A nylon cover closes the rear of a robot's elbow housing, and I need the seal under it. The cover's foot is a bulged square 104 mm across, with side radius 146.1 and corner radius 27.75, and its wall is 4 mm thick. It sits in a recess 105 mm across, on a flat metal ledge with a 92 mm round opening. Measured from the centre of that opening, four M3 screws stand at ±36.5 mm both ways. Round each, the cover has a boss of 12 mm diameter, level with its foot, and on that a stop of 6 mm diameter that touches the ledge and holds foot and boss 1.2 mm above it.

The cover bends if it is pushed up hard between its screws. Frying oil and low-pressure jets reach the joint; a circuit board sits right behind it. Fitters open it now and then. One per arm, 100 arms a year.

The cover is the weak partner here. Solid rubber squeezed to 1.2 mm would push back hard enough to bow the nylon between screws and open the joint there. Closed-cell NBR foam is soft, stands oil and doesn't soak up water. At 2 mm thick it is squeezed by 0.8 mm, or 40%, which leaves enough to follow a cover that isn't quite flat.

The outline follows the cover's foot at 104 mm, 0.5 mm inside the recess, and the inner edge matches the 92 mm opening. That leaves 6 mm of foam in the middle of each side, more than the cover's 4 mm wall. In the corners the sheet is wide enough to take the screws. The narrowest place is there, between each screw's hole and the opening: 51.6 − 3.25 − 46 = 2.4 mm. That strip alone stops water that creeps in under a screw's head, and the cover's 12 mm boss squeezes all of it.

Four 6.5 mm holes clear the 6 mm stops, so the stops meet metal and the foam can't be over-squeezed. The piece is cut from sheet on a knife plotter, with no die to pay for. Keep it off the laser: closed-cell NBR foam is often blended with PVC, which gives off hydrogen chloride when it burns.

The model, in CadQuery:

```python
"""Cap gasket."""

import math
import cadquery as cq

SIDE_ARC, CORNER_ARC = 2.68, 0.567  # the housing's bulged square: radii of its sides and corners over its half width
TUBE_HALF = 56
CAP_HALF = 52
LEDGE_BORE = 92
CAP_SCREW_AT = 36.5
CAP_GASKET_T = 2  # closed-cell NBR foam, soft enough for the nylon cap to squeeze it all round


def bulged_arcs(half, inset=0):
    """Side radius, corner radius and the point where they meet, of a bulged square drawn in by inset."""
    side, corner = SIDE_ARC * half, CORNER_ARC * half
    back = side - half
    centre = (math.sqrt(2 * (side - corner) ** 2 - back ** 2) - back) / 2
    share = (side - inset) / (side - corner)
    return side - inset, corner - inset, ((centre + back) * share - back, centre * share)


def bulged(half, inset=0):
    side, corner, (a, b) = bulged_arcs(half, inset)
    ends = [(a, -b), (a, b), (b, a), (-b, a), (-a, b), (-a, -b), (-b, -a), (b, -a)]
    section = cq.Workplane("XY").moveTo(*ends[0])
    for k in range(8):
        section = section.radiusArc(ends[(k + 1) % 8], -(corner if k % 2 else side))
    return section.close()


CAP_GASKET_HOLE = 6.5

gasket = (
    bulged(TUBE_HALF, inset=TUBE_HALF - CAP_HALF)
    .extrude(CAP_GASKET_T)
    .faces(">Z")
    .workplane(origin=(0, 0, 0))
    .hole(LEDGE_BORE)
    .faces(">Z")
    .workplane(origin=(0, 0, 0))
    .rarray(2 * CAP_SCREW_AT, 2 * CAP_SCREW_AT, 2, 2)
    .hole(CAP_GASKET_HOLE)
)

result = gasket
```
